Under a popcorn kettle the heater's terminals poke out and need a cover that also takes the cable.

Datum: middle of the kettle's flat underside, x right, y rear, z up, mm. A hole 36 across is open in the middle, for the earth lead, and four ports, 25 across, at (0, ±46) and (±15, 72); terminals stand out up to 11. M4 nuts are set at (0, ±99). The underside is flat out to radius 110. Dome nuts on 10 mm washers sit at (±45, ±35) and must stay reachable.

A flexible conduit arrives from the left at y = 20 with an M16 gland and a locknut 19 across flats. Stiff glass-braided leads must turn inside.

The kettle tips 120° about an axis at x = 8, z = 100; its underside swings toward a pane 204 left of that axis. Heat, oil, daily wiping. 1,500 a year.

Heat and wiping point to stainless 304, 1 mm, laser-cut, folded and polished: a tray, open at the top, that closes against the kettle.

The washers leave 40 mm each side of the middle, so the box is 74 mm wide and clears them by 3 mm. At 180 mm long it covers the middle hole and all four ports. A depth of 53 mm leaves about 40 mm under the longest terminals for the leads to turn. The lowest corner then swings at a radius of 160 mm and passes the pane by 44 mm.

The gland's 16.5 mm hole is in the left wall, 14 mm above the bottom, so the locknut's corners clear the inside bend by 1 mm.

Two tabs fold outward from the end walls, level with the open edge, for the M4 screws. They are 54 mm wide and end 105 mm from the middle, so their corners stay on the flat. Slots beside each tab relieve its bend.

The model, in FreeCAD:

```python
"""Junction box. The origin is the middle of its outer bottom, 53 mm below the kettle's underside; z is up."""

import math

import FreeCAD as App
import Part
from FreeCAD import Vector

SHEET = 1
CONNECTOR_D = 16
BOX_W, BOX_L, BOX_H, BOX_TAB, BOX_SCREW_Y, BOX_ENTRY = 74, 180, 53, (54, 14), 99, (20, 14)
CLEAR = {3: 3.4, 4: 4.5, 5: 5.5, 6: 6.6}


def line(y1, z1, y2, z2):
    """A straight edge in the YZ plane."""
    return Part.makeLine(Vector(0, y1, z1), Vector(0, y2, z2))


def bend(y, z, radius, start):
    """A quarter circle in the YZ plane about (y, z), anticlockwise from the start angle."""
    angles = [math.radians(start + a) for a in (0, 45, 90)]
    points = [Vector(0, y + radius * math.cos(a), z + radius * math.sin(a)) for a in angles]
    return Part.Arc(*points).toShape()


def extrude_x(edges, length):
    """A closed YZ profile extruded along x, half to either side."""
    face = Part.Face(Part.Wire(edges))
    return face.translated(Vector(-length / 2, 0, 0)).extrude(Vector(length, 0, 0))


def channel(width, length):
    """A floor with a bend and a wall on either side."""
    w = width / 2
    return extrude_x(
        [
            line(-w, BOX_H, -w, 2 * t),
            bend(-w + 2 * t, 2 * t, 2 * t, 180),
            line(-w + 2 * t, 0, w - 2 * t, 0),
            bend(w - 2 * t, 2 * t, 2 * t, 270),
            line(w, 2 * t, w, BOX_H),
            line(w, BOX_H, w - t, BOX_H),
            line(w - t, BOX_H, w - t, 2 * t),
            bend(w - 2 * t, 2 * t, t, 270),
            line(w - 2 * t, t, -w + 2 * t, t),
            bend(-w + 2 * t, 2 * t, t, 180),
            line(-w + t, 2 * t, -w + t, BOX_H),
            line(-w + t, BOX_H, -w, BOX_H),
        ],
        length,
    )


t = SHEET
half_x, half_y = BOX_W / 2 - 2 * t, BOX_L / 2 - 2 * t
box = channel(BOX_W, 2 * half_y).rotated(Vector(0, 0, 0), Vector(0, 0, 1), 90)
box = box.fuse(channel(BOX_L, 2 * half_x))

# the walls are wider than their bends
side_length = 2 * half_y + 1.5
side_walls = [
    Part.makeBox(t, side_length, BOX_H - 2 * t, Vector(x, -side_length / 2, 2 * t))
    for x in (-BOX_W / 2, BOX_W / 2 - t)
]
end_walls = [
    Part.makeBox(BOX_W, t, BOX_H - 2 * t, Vector(-BOX_W / 2, y, 2 * t))
    for y in (-BOX_L / 2, BOX_L / 2 - t)
]
box = box.fuse(side_walls + end_walls).removeSplitter()

entry = Part.makeCylinder(
    (CONNECTOR_D + 0.5) / 2, t, Vector(-BOX_W / 2, *BOX_ENTRY), Vector(1, 0, 0)
)
notch_width = BOX_TAB[0] + 3
notch = Part.makeBox(
    notch_width, BOX_L, 2 * t, Vector(-notch_width / 2, -BOX_L / 2, BOX_H - 2 * t)
)
reliefs = []  # bend reliefs
relief_r = 1.5 / 2
relief_z = BOX_H - 2 * t - 5 * t / 2 + relief_r
for x in (-(BOX_TAB[0] + 1.5) / 2, (BOX_TAB[0] + 1.5) / 2):
    slot = Part.makeBox(
        2 * relief_r, BOX_L, BOX_H - relief_z, Vector(x - relief_r, -BOX_L / 2, relief_z)
    )
    slot_end = Part.makeCylinder(relief_r, BOX_L, Vector(x, -BOX_L / 2, relief_z), Vector(0, 1, 0))
    reliefs.append(slot.fuse(slot_end))
box = box.cut(entry).cut(notch)
for relief in reliefs:
    box = box.cut(relief)

y = BOX_L / 2
tab_end = y + t + BOX_TAB[1]
tab = extrude_x(
    [
        line(y, BOX_H - 3 * t, y, BOX_H - 2 * t),
        bend(y + t, BOX_H - 2 * t, t, 90),
        line(y + t, BOX_H - t, tab_end, BOX_H - t),
        line(tab_end, BOX_H - t, tab_end, BOX_H),
        line(tab_end, BOX_H, y + t, BOX_H),
        bend(y + t, BOX_H - 2 * t, 2 * t, 90),
        line(y - t, BOX_H - 2 * t, y - t, BOX_H - 3 * t),
        line(y - t, BOX_H - 3 * t, y, BOX_H - 3 * t),
    ],
    BOX_TAB[0],
)
corners = [
    e for e in tab.Edges if e.BoundBox.YMin > tab_end - t / 2 and e.BoundBox.XLength < t / 2
]
tab = tab.makeFillet(3, corners)
screw_hole = Part.makeCylinder(CLEAR[4] / 2, 3 * t, Vector(0, BOX_SCREW_Y, BOX_H - 2 * t))
tab = tab.cut(screw_hole)

result = box.fuse([tab, tab.mirror(Vector(0, 0, 0), Vector(0, 1, 0))]).removeSplitter()
Part.show(result)
```
